A throttle trigger must stay blocked until the user's palm closes on the handle, and this lever does the blocking. From its pivot, X rearward along the grip and Y up, the trigger's stop edge waits at Y -22.1 between X -0.9 and 4, and pushes up with as much as 200 N. The handle has 4.25 mm pivot bores with faces 10.5 mm apart, and a palm opening 10.8 mm wide from X 8 to 63. An 8 mm coil spring pushes up at (50, -5). Pegs of 5.5 mm diameter stop the lever at (-11, -4.95) when released and at (57.3, -15.9) when pressed. Gloves, rain and dust are normal, and 30,000 a year are wanted.

Palm paddle, blocking leg and pivot fit in one moulding of glass-filled nylon. Two 4 mm trunnions are moulded on, so no separate pin is needed.

The leg hangs 21.7 mm below the pivot and overlaps the trigger's edge by 2.4 mm. Because it stands almost under the pivot, the trigger's push goes into the trunnions and hardly turns the lever: 200 N over two trunnions is 8 MPa in shear. Pressing the paddle turns the lever 8 degrees. The leg's tip then moves 21.7 × sin 8° = 3 mm forward and frees the trigger.

The paddle reaches back 62 mm, so the palm finds it anywhere along the opening. A short heel in front rests on the release peg, and a small spigot centres the spring. The lever is 10 mm wide, and pockets from both sides leave a 2.6 mm web, which avoids sink marks.

The part in FreeCAD (millimetres):

```python
"""Lockout."""

import FreeCAD as App
import Part
from FreeCAD import Vector
from math import atan2, copysign, cos, radians, tan

LEVER_HALF = 5
LOCKOUT_SPRING = (50, -5)
LOCKOUT = [(-14, 2.2, 1), (-14, -2.2, 1), (-4.5, -2.2, 1), (-3, -21.7), (1.5, -21.7), (-0.3, -14, 3), (0.5, -5, 2), (62, -5, 1.5), (62, 7.5, 4), (18, 0.5, 20), (2, 2.2, 3)]


def outline(corners, z, inset=0.0):
    """Draws a closed wire at z through anticlockwise corners (x, y) or (x, y, radius), drawn in by inset."""
    points = [Vector(c[0], c[1], z) for c in corners]
    edges = []
    for i, corner in enumerate(corners):
        before, point, after = points[i - 1], points[i], points[(i + 1) % len(points)]
        u, v = (point - before).normalize(), (after - point).normalize()
        half = atan2(u.cross(v).z, u.dot(v)) / 2
        left = Vector(-(u + v).y, (u + v).x, 0).normalize()
        point = point + left * (inset / cos(half))
        r = corner[2] - copysign(inset, half) if corner[2:] else 0
        setback = r * tan(abs(half))
        start, end = point - u * setback, point + v * setback
        if i:
            edges.append(Part.LineSegment(last, start).toShape())
        else:
            first = start
        if r:
            middle = point + left * copysign(r / cos(half) - r, half)
            edges.append(Part.Arc(start, middle, end).toShape())
        last = end
    edges.append(Part.LineSegment(last, first).toShape())
    return Part.Wire(edges)


def pad(corners, z0, z1, draft):
    """A solid on an outline from z0 to z1; it narrows by the draft on its way."""
    start = outline(corners, z0)
    end = outline(corners, z1, abs(z1 - z0) * tan(radians(draft)))
    return Part.makeLoft([start, end], True, True)


def lever(corners, *hollows):
    """A moulded lever on two trunnions, cored from both sides."""
    side = pad(corners, 0, LEVER_HALF, 1)
    for hollow in hollows:
        side = side.cut(pad(hollow, LEVER_HALF, 1.3, 1))
    trunnions = Part.makeCylinder(4 / 2, 2 * 11, Vector(0, 0, -11))
    other_side = side.mirror(Vector(0, 0, 0), Vector(0, 0, 1))
    return side.fuse(other_side).removeSplitter().fuse(trunnions).removeSplitter()


part = lever(
    LOCKOUT,
    [(3, -3.2, 0.6), (59.7, -3.2, 1), (59.7, 4.7, 2), (18, -1.2, 20), (3, -0.4, 0.6)],
    [(-2.7, -6, 0.6), (-0.9, -6, 0.6), (-0.9, -2.3, 0.6), (-2.7, -2.3, 0.6)],
)

# spring boss under the lever
spring_boss = Part.makeCone(
    4.4 / 2,
    4.4 / 2 - 4.5 * tan(radians(8)),
    4.5,
    Vector(LOCKOUT_SPRING[0], -4.5, 0),
    Vector(0, -1, 0),
)

result = part.fuse(spring_boss).removeSplitter()
Part.show(result)
```
